A floor cleaning robot collects litter in a bin that staff pull out to the left. This part hangs the bin under the robot and closes its top.

Datum: y runs back from the rear face of an upright steel step, x left from the robot's middle, z up from the top of the bin's rim.

- Step: M5 threads at x -130, 0 and 130, z 19; two cable holes for 12 mm grommets at x ±85, z 19
- Bin rim: 2.5 thick, y 3.5 to 86.5; the bin's body below it spans y 8 to 82
- The rim runs from x -213; a wider tab on it, out to y 88.5, must stop at x 196
- The bin's open top runs from x -193 to its slanting left end, at x 227 to 235
- A 10 × 3 mm magnet in the rim, at x -205, y 45, needs a partner above it
- A moving brush deck leaves room to y 90
- Bin with wet litter: 30 N
- Splashes and grit
- 3,000 a year

The bin slides 409 mm along one unchanging section, so I extrude the rail in 6063-T6, saw it to length, drill it in a jig and anodise it against the wet.

The channel is 84 mm wide for the 83 mm rim and 3.2 high for its 2.5 mm, which leaves play for grit. Two lips reach 3.8 mm under the rim. Between them 75.4 mm stay open for the 74 mm body. The 3 mm roof doubles as the bin's cover as far as x 196, and a 10.1 mm hole through it takes the second magnet flush. Past the roof, 31 to 39 mm of the bin's top stay open and litter can fly out. A longer rail would stop the bin's tab too soon, so I've asked the bin's designer to close the rest: a 1.5 mm ABS plate, 83 mm wide like the rim and glued on it from x 196.5, just clear of the rail, to the bin's left end. The robot's shell leaves 2.5 mm above the rim there. Even with the rim lifted 0.4 mm against the rail's roof, 2.5 - 0.4 - 1.5 = 0.6 mm stay free over the plate.

A 2 mm flange stands against the step with three 5.5 mm screw holes and the two grommet holes. The bin hangs about 44 mm behind it: 30 × 44 = 1,320 N mm. The screws take this, not the whole length. Even if the 40 mm of flange round one screw bore it all, 40 × 2² / 6 = 27 mm³ gives about 50 MPa, and 6063-T6 yields at 170 MPa. The sawn left end is the stop for the bin's tab.

CAD program (CadQuery, mm):

```python
"""Bin rail. x is as in the brief, but the step's rear face is at y -144 and the top of the bin's rim at z 103."""

import cadquery as cq

SIDES = (1, -1)
CLEAR = {3: 3.4, 4: 4.5, 5: 5.5, 6: 6.6}  # ISO 273 medium clearance holes
SHEET = 3
STEP_BACK = -144
BIN_Y = (-136, -62)
BIN_Z = (24, 103)
BIN_RIM = 4.5
BIN_WALL = 2.5
RAIL_X = (-213, 196)
RAIL_T = 2
MAGNET_X = -205
MAGNET_D = 10
RAIL_SCREWS = (-130, 0, 130)
RAIL_Z = 122

RAIL_PLACES = [(x, 0) for x in RAIL_SCREWS]
GROMMET_D = 12
STEP_WAYS = [(s * 85, 0) for s in SIDES]
BIN_MID = sum(BIN_Y) / 2


def rail_profile():
    """Corners (y, z) of the extrusion that covers the bin and guides its rim."""
    front, rear, roof, ledge = STEP_BACK, BIN_Y[1] + BIN_RIM + 0.5, BIN_Z[1] + 0.4, BIN_Z[1] - BIN_WALL - 0.3
    inner, tips = BIN_Y[0] - BIN_RIM - 0.5, (BIN_Y[0] - 0.7, BIN_Y[1] + 0.7)
    return [
        (front, ledge - RAIL_T), (tips[0], ledge - RAIL_T), (tips[0], ledge), (inner, ledge),
        (inner, roof), (rear, roof), (rear, ledge), (tips[1], ledge), (tips[1], ledge - RAIL_T),
        (rear + RAIL_T, ledge - RAIL_T), (rear + RAIL_T, roof + SHEET), (front + RAIL_T, roof + SHEET),
        (front + RAIL_T, RAIL_Z + 9), (front, RAIL_Z + 9),
    ]


def make_bin_rail():
    rail = (
        cq.Workplane("YZ", origin=(RAIL_X[0], 0, 0))
        .polyline(rail_profile())
        .close()
        .extrude(RAIL_X[1] - RAIL_X[0])
        .edges("|X")
        .fillet(0.4)
    )
    flange = cq.Workplane("XZ", origin=(0, STEP_BACK + RAIL_T, RAIL_Z))
    screws = flange.pushPoints(RAIL_PLACES).circle(CLEAR[5] / 2).extrude(RAIL_T)
    grommets = flange.pushPoints(STEP_WAYS).circle(GROMMET_D / 2).extrude(RAIL_T)
    magnet = cq.Workplane("XY", origin=(MAGNET_X, BIN_MID, BIN_Z[1])).circle((MAGNET_D + 0.1) / 2).extrude(5)
    return rail.cut(screws).cut(grommets).cut(magnet)


result = make_bin_rail()
```
